The moving jaw of a bench vise is fixed permanently to a steel slide and pulled in by a screw. Heights are from the slide's underside; x = 0 is the gripping face, forward positive.

- Slide: 40 mm wide, top at 35, front end at x = 41. Its roof has a notch 24 mm wide from x = 23 forward, with 4 mm corner radii; the channel below is also 24 mm wide.
- Screw: 16 mm shank, axis at 14. Its 40 mm thrust washer bears at x = 42; a 22 mm spring washer bears at x = 23.
- Jaw plate: 100 x 18 x 10 mm, lower edge at 70, held by two M5 screws 60 mm apart at 77.5, which enter 6.4 mm.
- Loads: 10 kN forward at height 79, 11.9 kN rearward from the screw.
- The bore must line up with the slide's guide faces.
- Quantity: 4,000 a year, in a workshop where it gets hammered.

The jaw must weld to a steel slide and bend before it cracks, so it is drop forged in S355. I part it square to the screw, with 6 degrees of draft, and mill the working faces.

A flat sole at height 35 stands on the slide. Below it a tongue, 23.7 mm wide, fills the notch with 0.3 mm of play and reaches down to the slide's underside. It is 19 mm thick, from the spring washer's face to the thrust washer's, and so gives the screw a long plain bore of 16.5 mm. Its chamfers are 4 mm, to clear the notch's round corners: at 2.5 mm their edges would lie up to 4.22 mm from the centre of the 4 mm radius, foul the slide by 0.22 mm and keep the jaw from seating. They leave an end face 15.7 mm wide, a little narrower than the bore, so the spring washer bears above and below the bore. The washer's seat stands 1 mm ahead of the slide, so the washer doesn't touch the front welds.

The bore is drilled after welding, from the guide faces, because welding would pull an earlier one out of line. Above the neck the jaw spreads to 102 mm at its parting. A ledge 6 mm deep takes the plate's lower edge.

The model, in CadQuery:

```python
"""Moving jaw."""

import cadquery as cq

JAW_W = 100
JAW_H = 83
PLATE_T = 10
LEDGE_H = 70
LEDGE_X = 4
FIX_D = 5
FIX_PITCH = 0.8
FIX_SPAN = 60
FIX_UP = 7.5
FIX_TAPPED = 9
FIX_DRILLED = 12
SLIDE_H = 35
CHANNEL_W = 24
FRONT_X, FORGED_R = 42, 2
TONGUE_T, TONGUE_PLAY, BORE_D = 19, 0.3, 16.5  # the jaw's tongue shuts the slide's channel and carries the screw
TONGUE_CHAMFER = 4  # clears the 4 mm corner radii of the slide's notch
JAW_DRAFT = 6
JAW_PARTING_X = 25
JAW_SIDE = [(43, -5), (43, 36, 20), (40, 60, 8), (23.5, 90), (3, 90),  # front, brow
            (3, 66, 3), (11, 52, 8), (3, 44, 3), (3, 34, 3), (22, 32, 4), (22, -5)]  # nose, throat, heel, sole, tongue
JAW_FRONT = [(15, -3, 5), (22, 40.5, 14), (51, 64, 8), (51, 84, 5)]  # tongue, neck, wing
AXIS_H = 14
FIX_Y = (-FIX_SPAN / 2, FIX_SPAN / 2)
TONGUE_W = CHANNEL_W - TONGUE_PLAY


def outline(*corners, mirrored=False):
    """A face through corners (u, v) or (u, v, radius); mirrored adds the half at -u."""
    if mirrored:
        corners += tuple((-u, *rest) for u, *rest in reversed(corners))
    points = [corner[:2] for corner in corners]
    face = cq.Sketch().polygon(points + points[:1])
    for u, v, radius in (corner for corner in corners if len(corner) == 3):
        face = face.reset().vertices(cq.selectors.NearestToPointSelector((u, v, 0))).fillet(radius)
    return face.reset()


def is_trimmed(edge):
    """Whether the edge lies where the side outline cuts the drafted faces."""
    box, centre = edge.BoundingBox(), edge.Center()
    drafted = box.xmin < JAW_PARTING_X + 0.5 and box.xmax > JAW_PARTING_X - 0.5  # these start at the parting
    across = abs(centre.y) < 1 and 0 < centre.z < LEDGE_H  # tangent lines of the side outline's radii
    return not drafted and not across


def jaw_forging():
    """Parted square to the screw, with stock on the seats for plate, slide and washer."""
    side = cq.Workplane("XZ").placeSketch(outline(*JAW_SIDE)).extrude(JAW_W, both=True)
    return (
        cq.Workplane("YZ", origin=(JAW_PARTING_X, 0, 0))
        .placeSketch(outline(*JAW_FRONT, mirrored=True))
        .extrude(JAW_PARTING_X, taper=JAW_DRAFT)
        .mirror("YZ", (JAW_PARTING_X, 0, 0), union=True)
        .intersect(side)
        .edges()
        .filter(is_trimmed)
        .fillet(FORGED_R)
    )


# milled: washer seat, plate seat, ledge, heel, end of the tongue
milled = (
    cq.Workplane("XZ")
    .polyline([(FRONT_X, 0), (FRONT_X, 2 * JAW_H), (PLATE_T, 2 * JAW_H), (PLATE_T, LEDGE_H), (LEDGE_X, LEDGE_H),
               (LEDGE_X, 0)])
    .close()
    .extrude(JAW_W, both=True)
)

# milled round the tongue; it stands on the slide
tongue = (
    cq.Workplane("XY", origin=(FRONT_X, 0, 0))
    .rect(2 * TONGUE_T, TONGUE_W)
    .extrude(SLIDE_H)
    .edges("|Z and <X")
    .chamfer(TONGUE_CHAMFER)
)
sole = cq.Workplane("XY").rect(JAW_W, JAW_W).extrude(SLIDE_H).cut(tongue)

jaw = jaw_forging().intersect(milled).cut(sole)
jaw = (
    jaw.copyWorkplane(cq.Workplane("YZ", origin=(FRONT_X, 0, 0)))
    .pushPoints([(0, AXIS_H)])
    .hole(BORE_D)
)

# two tapped holes in the seat of the plate
jaw = (
    jaw.copyWorkplane(cq.Workplane("ZY", origin=(PLATE_T, 0, 0)))
    .pushPoints([(LEDGE_H + FIX_UP, y) for y in FIX_Y])
    .cboreHole(FIX_D - FIX_PITCH, FIX_D, FIX_TAPPED, FIX_DRILLED)
)

result = jaw
```
